The hollow fork of a robot's wrist has a round opening, 206 mm across, in the wall between its cheeks. It is needed at the foundry and during assembly; afterwards it must be closed against dust and oil mist. Cables and a motor lie behind it. A mechanic may want to open it again.

From the opening's centre, y across and z up: the wall is flat aluminium, 14 mm thick, and reaches z = ±153. The cheeks rise from it at y = ±118. Four M6 threads are at (±88, ±112). In front, the tilting wrist leaves at least 40 mm free.

There is no load beyond a knock or a leaning hand. Sealant may be used on the joint. We build 150 robots a year, with one of these in each.

Nothing here needs more than a flat lid. I take 3 mm S235 sheet: stiff enough for a leaning hand, and thin against the 40 mm that is free in front.

The plate is 224 x 270 mm. Across, it stops 6 mm short of each cheek, so it drops in without scraping them, and still overlaps the 206 mm opening by 9 mm a side. Upward it overlaps by 32 mm, which takes the four 6.6 mm holes well outside the opening. The joint is bedded in sealant, because the screws are too far apart to press a dry joint tight. The corners are rounded to 16 mm.

Everything is in one plane, so a laser cuts outline and holes in one go, and no drilling follows. The plate is tumbled to dull its edges for the mechanic's hands, then painted.

The part in FreeCAD (millimetres):

```python
"""Crotch plate, drawn lying flat: its x and y are the brief's y and z, from the opening's centre, and z = 0 is the face on the wall."""

import FreeCAD as App
import Part
from FreeCAD import Vector

CLEAR = {3: 3.4, 4: 4.5, 5: 5.5, 6: 6.6, 8: 9, 10: 11, 12: 13.5, 16: 17.5, 20: 22, 24: 26}


def corners(x, y):
    return [(x, y), (-x, y), (-x, -y), (x, -y)]


FORK_GAP = 118
CROTCH_SPOTS = corners(88, 112)
GUARD_THICK = 3


def make_crotch_plate():
    width, height = 2 * FORK_GAP - 12, 270
    plate = Part.makeBox(width, height, GUARD_THICK, Vector(-width / 2, -height / 2, 0))
    upright = [e for e in plate.Edges if e.BoundBox.ZLength > GUARD_THICK / 2]
    plate = plate.makeFillet(16, upright)
    holes = [Part.makeCylinder(CLEAR[6] / 2, GUARD_THICK + 2, Vector(x, y, -1)) for x, y in CROTCH_SPOTS]
    return plate.cut(holes)


result = make_crotch_plate()
Part.show(result)
```
